The hollow plastic head of a display figure needs something solid to be screwed to. Its neck is a PVC tube, 95 mm inside with a 2.5 mm wall, and its rim stands on the figure's metal shoulders. These are flat only from 14 mm before the neck's centre to 18 mm behind it, and curve down beyond. The neck has two 4.5 mm holes, left and right, 14 mm above the shoulders, for tapping screws 4.2 × 16 mm.

Your part stands on the shoulders inside the neck. Two M5 bolts, 35 mm long, come down through it at 18 mm left and right of centre, then through 6 mm of metal to lock nuts.

A guest may push the head with 100 N, about 155 mm above the shoulders. The head comes off now and then for cleaning, so the screws must hold again afterwards. One per figure, 400 a year.

I use a solid disc of HDPE, turned and parted from bar. It is tough, takes tapping screws repeatedly and needs no mould.

The diameter is 94.4 mm, 0.3 mm clear of the neck all round, with a 1 mm chamfer on top to lead the head on. At 22 mm high it leaves 6 mm of plastic above the side screws. The M5 bolts still have 7 mm below the metal for their nuts.

The three pilots, left, right and at the back, are 3.3 mm wide, 18 deep and 14 mm above the shoulders. The screws reach 13.2 mm in, and the pilots end at least 8 mm short of the bolt holes.

A push of 100 N at 155 mm makes 15.5 N m. Pushed sideways, the neck rocks on its rim, 100 mm from the far screw, which even alone holds about 155 N. The neck's wall sees at most 15 MPa under it.

Pushed forward, the neck rocks on the edge of the flat, only 14 mm from both side screws. With those two alone, each would hold about 550 N. That is 53 MPa in the wall, and PVC yields at about 50, so there is a third screw at the back, 64 mm from that edge. Even alone it holds 15.5 N m / 64 mm, about 240 N, or 23 MPa in the wall.

Pushed backward, the neck rocks on the flat's rear edge, 18 mm from the side screws and 32 mm from the back one. They share the push by distance, and the back one holds most: 15,500 × 32 / (2 × 18² + 32²) = 297 N, or 28 MPa in the wall.

The neck has no hole for the third screw, so I ask the head's designer for one at the back, 4.5 mm wide and 14 mm above the shoulders. Each figure takes one more tapping screw 4.2 × 16 mm.

CAD program (build123d, mm):

```python
"""Neck plug."""

from build123d import *

NECK_R = 50
HEAD_WALL = 2.5
PLUG_H = 22
PLUG_SCREW_Z = 14
PLUG_BOLT_X = 18
CLEAR = {3: 3.4, 4: 4.5, 5: 5.5, 6: 6.6, 8: 9}      # clearance holes
DOWN = (Align.CENTER, Align.CENTER, Align.MAX)


def holes(plane, points, d, depth=None):
    """Round holes, sunk from the plane against its normal, or right through."""
    with BuildPart(mode=Mode.PRIVATE) as drills:
        with Locations(plane), Locations(*points):
            Cylinder(d / 2, depth or 1500, align=DOWN if depth else Align.CENTER)
    return drills.part


def turned(*outline):
    """A body of revolution about z, from (radius, z) corners."""
    with BuildPart(mode=Mode.PRIVATE) as part:
        with BuildSketch(Plane.XZ):
            Polygon(*outline, align=None)
        revolve(axis=Axis.Z)
    return part.part


PLUG_BOLTS = [(side * PLUG_BOLT_X, 0) for side in (-1, 1)]
PLUG_R, PLUG_PILOT = NECK_R - HEAD_WALL - 0.3, 18
NECK_SCREWS = [(-1, 0), (1, 0), (0, 1)]             # directions from the centre: both sides, and the back against a forward push

with BuildPart() as part:
    add(turned((0, 0), (PLUG_R, 0), (PLUG_R, PLUG_H - 1), (PLUG_R - 1, PLUG_H), (0, PLUG_H)))
    add(holes(Plane.XY, PLUG_BOLTS, CLEAR[5]), mode=Mode.SUBTRACT)
    add([holes(Plane((x * PLUG_R, y * PLUG_R, PLUG_SCREW_Z), z_dir=(x, y, 0)), [(0, 0)], 3.3, PLUG_PILOT) for x, y in NECK_SCREWS], mode=Mode.SUBTRACT)

result = part.part
```
